Both strip lanes of a pick-and-place machine are built on one common floor, 60 a year. With x along the strip from the middle pedestal's centre, it lies on cast-iron pedestals at x = -650, 0 and 650 mm, each 100 mm long and 600 mm wide, with 8 mm locating pins at x = ±650, y = 0; brackets carry its edges at y = ±300 to ±310 as far as x = 878. The lanes' middles lie at y = ±160, and each sets on top of it four frame bulkheads at x = -710, -358, 358 and 1088, clamp cylinders at ±200, puller rails from 471 to 1031 and screw supports at 412.5 and 1062, with 70 N along x; hoses and cables rise from below, the side panels' opening is 644 mm wide, and the hall is kept at 20 to 26 °C.

The bed is one flat plate that puts eight bulkheads and both pullers on one level. I mill it from 6061 plate, face both sides and anodise it. It weighs about 28 kg; in steel it would be about 81 kg.

At 10 mm thick it can be tapped right through, and the bulkheads' M6 screws get 9 mm of thread.

Aluminium grows more than the iron below: 12 x 10⁻⁶ x 1300 x 6 = 0.09 mm between the pins. The pin at x = 650 therefore has a round hole, and the one at x = -650 a slot 10 x 8.05 mm that points at it. The plate can grow along the line but not shift across it.

Four windows of 90 x 180 mm in each lane let hoses and cables through. They lie clear of the pedestals and of the bulkheads' feet. A slot of 120 x 22 mm beside each puller passes its hoses, and two 24 mm holes in each lane pass sensor leads.

CAD program (CadQuery, mm):

```python
"""Lane bed. x and y start at the middle pedestal's centre; z counts up from the hall's floor, and the pedestals' tops lie at 790."""

import cadquery as cq

BOTH = (-1, 1)
CLEARANCE = {6: 6.6, 8: 9}


def about(half, middle=0):
    return (middle - half, middle + half)


def mid(span):
    return (span[0] + span[1]) / 2


def row(count, pitch, middle=0):
    return [middle + (k - (count - 1) / 2) * pitch for k in range(count)]


def grid(xs, ys):
    return [(x, y) for x in xs for y in ys]


PEDESTALS_X = (-650, 0, 650)
CARRIAGE_LONG = 61.4
BUFFER = 15
LANES_Y, LANE_HALF = about(160), 154
BED_X, BED_Y, BED_Z = (-725, 1140), LANES_Y[1] + LANE_HALF, (790, 800)
BED_THICKNESS = BED_Z[1] - BED_Z[0]
BED_END_HOLES, BED_END_HOLE_D = grid([BED_X[1] - 15], about(75)), CLEARANCE[6]
PLATFORM_X = 358
BULKHEADS_X = (-710, -PLATFORM_X, PLATFORM_X, 1088)
BED_WINDOWS_X, HOSE_SLOT_X, HOSE_SLOT_Y = (-490, -280, -110, 120), (450, 570), (112, 134)
SENSORS = [(-570, 0), (395, 60)]
SENSOR_WAY_D = 24
PULL_RAILS_Y = about(85)
PULL_RAIL_X = 751
PULL_TRAVEL = 500
PULL_RAIL_HOLES = row(4, 160, PULL_RAIL_X)
PULL_BUFFERS = grid(about((PULL_TRAVEL + CARRIAGE_LONG + BUFFER) / 2, PULL_RAIL_X), [PULL_RAILS_Y[0] - 12])
SCREW_X = (430, 1058)
FIXED_SUPPORT_X, FREE_SUPPORT_X = (SCREW_X[0] - 30, SCREW_X[0] - 5), (SCREW_X[1] - 6, SCREW_X[1] + 14)
CLAMPS_X = about(200)
BED_SCREWS = grid(PEDESTALS_X, about(205))
BED_DOWEL_D, BED_DOWELS = 8, grid(PEDESTALS_X[::2], [0])
BULKHEAD_SCREWS = grid(BULKHEADS_X, about(65))
PULL_RAIL_SCREWS = grid(PULL_RAIL_HOLES, PULL_RAILS_Y)
SUPPORT_SCREWS = grid([mid(FIXED_SUPPORT_X), mid(FREE_SUPPORT_X)], about(23))
CYLINDER_SCREWS = [(x + s * 14, s * 14) for x in CLAMPS_X for s in BOTH]
DOWEL_SLIP, DOWEL_PLAY, DOWEL_SLOT_R = 2, 0.05, 3.5  # the first pin of each pair stands in a slot, so much longer and wider than itself


def at_lanes(places):
    return [(x, lane + y) for lane in LANES_Y for x, y in places]


def oblongs(places, length, width, radius):
    """Round-cornered cutters through the bed."""
    return (
        cq.Workplane("XY", origin=(0, 0, BED_Z[0]))
        .pushPoints(places)
        .rect(length, width)
        .extrude(BED_THICKNESS)
        .edges("|Z")
        .fillet(radius)
    )


windows = oblongs(at_lanes(grid(BED_WINDOWS_X, [0])), 90, 180, 20)  # ways for hoses, cables and slings
hose_slots = oblongs(
    at_lanes([(mid(HOSE_SLOT_X), mid(HOSE_SLOT_Y))]),
    HOSE_SLOT_X[1] - HOSE_SLOT_X[0],
    HOSE_SLOT_Y[1] - HOSE_SLOT_Y[0],
    8,
)
# The slot points at the second pin, and leaves their distance free to stray and to grow with warmth.
dowel_slot = oblongs(BED_DOWELS[:1], BED_DOWEL_D + DOWEL_SLIP, BED_DOWEL_D + DOWEL_PLAY, DOWEL_SLOT_R)

bed = (
    cq.Workplane("XY", origin=(mid(BED_X), 0, mid(BED_Z)))
    .box(BED_X[1] - BED_X[0], 2 * BED_Y, BED_THICKNESS)
    .cut(windows)
    .cut(hose_slots)
    .cut(dowel_slot)
)

bed = (
    bed.faces(">Z")
    .workplane(origin=(0, 0, BED_Z[1]))
    .pushPoints(at_lanes(SENSORS))
    .hole(SENSOR_WAY_D)
    .pushPoints(at_lanes(BED_END_HOLES))
    .hole(BED_END_HOLE_D)
    .pushPoints(BED_DOWELS[1:])
    .hole(BED_DOWEL_D)
    .pushPoints(BED_SCREWS)
    .hole(CLEARANCE[8])
    # All are tapped through.
    .pushPoints(at_lanes(BULKHEAD_SCREWS + SUPPORT_SCREWS))
    .hole(6)
    .pushPoints(at_lanes(CYLINDER_SCREWS + PULL_RAIL_SCREWS + PULL_BUFFERS))
    .hole(4)
)

result = bed
```
